- Carries the electrical devices inside a control cabinet, and is its earth point.
- Datum: the cabinet's middle at floor level; u across, v up.
- It is welded between two side walls, whose inner faces are at u = ±334.5.
- Devices have 3 mm feet and M4 screws, 8 mm long. At v = 330 the screws are at u = −264, −216, −201, −129, −119, −85, −74, −40, −29, 133, 145 and 277. At v = 590 they are at −95 and −65.
- The tallest device spans v = 260 to 400.
- Cable ties are stuck on between v = 500 and 600, and an earth stud is welded on at (−250, 560).
- Load: 3.2 kg of devices.
- Screws are driven from the front only; the back is out of reach.
- 20 a year.

Nobody can hold a nut behind this plate, so the threads must be in the plate itself. That sets the thickness: 4 mm gives an M4 thread nearly six turns. An 8 mm screw passes the 3 mm foot and fills it. For 3.2 kg of devices the plate is far stronger than it needs to be.

S235 welds directly to the cabinet's walls, so the joint also serves as the earth path. I cut the plate 669 mm wide to meet both walls without filler strips.

It runs from v = 240 to 630. The lower part holds the row of devices. The upper part leaves free surface for the cable ties, the earth stud and one small fuse.

The laser cuts outline and holes in one pass, and the 14 holes are then tapped. The plate stays flat, with no folds.

CAD program (CadQuery, mm):

```python
"""Mounting plate."""

import cadquery as cq

CABINET_Y = 336
CABINET_SHEET = 1.5
TAPPED_SHEET = 4
DEVICE_ROW = 330
# on the mounting plate: centre, half width
DEVICES = {"Breaker": ((-240, DEVICE_ROW), 18), "Power supply": ((-165, DEVICE_ROW), 30),
           "Safety relay": ((-102, DEVICE_ROW), 11), "Safeguard relay": ((-57, DEVICE_ROW), 11),
           "Logic controller": ((52, DEVICE_ROW), 75), "Vision computer": ((211, DEVICE_ROW), 60),
           "Tilt fuse": ((-80, 590), 9)}


def device_holes(at, half):
    return [(at[0] + side * (half + 6), at[1]) for side in (-1, 1)]


result = (
    cq.Workplane("XY")
    .center(0, (240 + 630) / 2)
    .rect(2 * (CABINET_Y - CABINET_SHEET), 630 - 240)
    .extrude(TAPPED_SHEET)
    .edges("|Z")
    .fillet(2)
    .faces(">Z")
    .workplane(origin=(0, 0, 0))
    .pushPoints([p for at, half in DEVICES.values() for p in device_holes(at, half)])
    .hole(4)
)
```
